This is the backbone of a humanoid robot's forearm, 200 a year: it hangs from the twist drive, carries the wrist drive and ends in the wrist's pivots. Take Z up the twist drive's axis from its output face: its housing starts at Z −7 and runs down, and the wrist drive's housing starts at Y 18 and runs toward −Y, on an axis along Y at Z −92, both 48 mm across and long with 33 mm pilots, four M3 threads on 42 mm circles and, on these, 3 mm dowels at X −21 and Z −113; the wrist turns about Y at Z −180 on 6 mm pins in 8 mm bushes, the hand's gimbal being 69.8 mm wide with 1.1 mm for flange and play at each end. The wrist drive turns a crank at Y 25 to 31, which reaches 25 mm from its axis and swings 45° up and down from −X. A push link passes behind X −10 at Y 31 to 34, two cover halves leave 44 mm to each side at the wrist, and a blocked hand puts 110 N sideways 130 mm beyond it, indoors.

The load comes in at the wrist and leaves at the twist drive, past a drive that lies across the way. I mill the frame in one piece from 7075-T6, so no joint works loose between them.

A ring holds the twist drive. From it a leg 28 by 6 mm runs down 1 mm outside that drive's body, then steps inward to a second ring round the wrist drive. Bending is greatest at the leg's top: 110 N × 0.303 m = 33 N·m on 168 mm³, about 200 MPa if it acts across the flat. The cover's screw hole 17 mm lower leaves 150 mm³ for 31 N·m, 210 MPa. The alloy yields near 480. The second ring is backed by the housing screwed to it.

Below that, a web leads to a bridge 7 mm high, and a fork with 5 mm arms, 72 mm apart inside, takes the wrist's bushes. Web and bridge end at X −8, so the push link passes behind them. M3 threads in leg and fork hold the covers.

The model, in CadQuery:

```python
"""Forearm frame. Z = 0 is the elbow's axis, 68 above the twist drive's output face."""

import math
import cadquery as cq

TWIST_Z = -68
WRIST_DRIVE_Y, WRIST_DRIVE_Z = 25, -160
FOREARM = 248

# Drive D48. Its output face lies on z = 0 and its body below.
OD = 48
PLATE = 6  # thickness of the link that it is screwed to
MOUNT = (42, 4)  # circle and number of the mounting screws
NOSE = 33  # pilot of the housing
SEAT = -PLATE - 1
RING = 26  # radius of the link round the mounting screws

BREAK = 0.4  # lead-in chamfers
CLEARANCE = 3.4
COUNTERBORE = 6.2
GRIP = 3  # metal under its head
DOWEL = 3
DOWEL_PLAY = 0.03

HALF = 14  # half width of the leg
INNER_STEP, OUTER_STEP = 26.5, 20


def lug(reach, thickness, corner=5.5):
    """A round end about the origin, with a tail that reaches out along Y."""
    tail = cq.Workplane("XY").center(0, reach / 2).rect(2 * HALF, reach).extrude(thickness)
    root = math.sqrt(RING**2 - HALF**2)
    return (
        cq.Workplane("XY")
        .circle(RING)
        .extrude(thickness)
        .union(tail)
        .edges("|Z")
        .edges(cq.selectors.BoxSelector((-HALF - 1, root - 1, -1), (HALF + 1, root + 1, thickness + 1)))
        .fillet(corner)
    )


def drive_seat(body, plane, origin):
    """The pilot bore, screw holes and dowel hole of the link that carries a drive's housing."""
    return (
        body.copyWorkplane(cq.Workplane(plane, origin=origin))
        .pushPoints([(0, 0)])
        .hole(NOSE, PLATE)
        .polarArray(MOUNT[0] / 2, 45, 360, MOUNT[1])
        .cboreHole(CLEARANCE, COUNTERBORE, PLATE - GRIP, PLATE)
        .pushPoints([(-MOUNT[0] / 2, 0)])
        .hole(DOWEL + DOWEL_PLAY, PLATE)
    )


WRIST_BUSH = 8
FOREARM_LEG = (OD / 2 + 1, OD / 2 + 7)
WRIST_FORK, WRIST_BRIDGE = (36, 41), (-197, -190)

top = TWIST_Z - 1
back, front = WRIST_DRIVE_Y + SEAT, WRIST_DRIVE_Y - 1

# A leg that steps in under the upright drive to a ring round the cross drive
steps = (
    cq.Workplane("YZ")
    .polyline([
        (back, WRIST_BRIDGE[1]),
        (front, WRIST_BRIDGE[1]),
        (front, WRIST_DRIVE_Z + OUTER_STEP),
        (FOREARM_LEG[1], WRIST_DRIVE_Z + OUTER_STEP),
        (FOREARM_LEG[1], top),
        (FOREARM_LEG[0], top),
        (FOREARM_LEG[0], WRIST_DRIVE_Z + INNER_STEP),
        (back, WRIST_DRIVE_Z + INNER_STEP),
    ])
    .close()
    .extrude(RING + 4, both=True)
)
frame = (
    lug(top - WRIST_DRIVE_Z, FOREARM_LEG[1] - back)
    .rotate((0, 0, 0), (1, 0, 0), 90)
    .translate((0, FOREARM_LEG[1], WRIST_DRIVE_Z))
    .intersect(steps)
)

# Web from the ring down to the wrist's bridge
web = (
    cq.Workplane("XY")
    .box(22, PLATE, WRIST_DRIVE_Z - WRIST_BRIDGE[0], centered=False)
    .translate((-8, back, WRIST_BRIDGE[0]))
)
frame = (
    frame.union(web)
    .edges("|Y")
    .edges(cq.selectors.BoxSelector((-9, back - 1, -185.5), (15, front + 1, -181)))
    .fillet(3.2)
)

# Ring round the upright drive
frame = frame.union(lug(FOREARM_LEG[1], PLATE).translate((0, 0, TWIST_Z + SEAT)))

frame = drive_seat(frame, "XY", (0, 0, top))
frame = drive_seat(frame, "ZX", (0, front, WRIST_DRIVE_Z))
frame = frame.edges(
    cq.selectors.BoxSelector((-1, back - 0.5, WRIST_DRIVE_Z - 1), (1, back + 0.5, WRIST_DRIVE_Z + 1))
).chamfer(BREAK)

# Wrist fork, with its pivot and fixing holes
lean = math.atan2(WRIST_BRIDGE[0] + FOREARM, 14) - math.acos(8 / math.hypot(14, WRIST_BRIDGE[0] + FOREARM))
gap = (
    cq.Workplane("XY")
    .box(100, 2 * WRIST_FORK[0], 100)
    .translate((0, 0, WRIST_BRIDGE[0] - 50))
    .edges("|X and >Z")
    .fillet(5.2)
)
fork = (
    cq.Workplane("XZ")
    .moveTo(-8, -FOREARM)
    .threePointArc((0, -FOREARM - 8), (8 * math.cos(lean), -FOREARM + 8 * math.sin(lean)))
    .lineTo(14, WRIST_BRIDGE[0])
    .lineTo(14, WRIST_BRIDGE[1])
    .lineTo(-8, WRIST_BRIDGE[1])
    .close()
    .pushPoints([(0, -FOREARM)])
    .circle(WRIST_BUSH / 2)
    .pushPoints([(3, 20 - FOREARM)])
    .circle(3 / 2)
    .extrude(WRIST_FORK[1], both=True)
    .cut(gap)
)
frame = frame.union(fork)

# Fixing holes in the leg
frame = (
    frame.copyWorkplane(cq.Workplane("ZX", origin=(0, FOREARM_LEG[1], 0)))
    .pushPoints([(-92, 0), (-128.7, -11)])
    .hole(3, 6)
)

result = frame
```
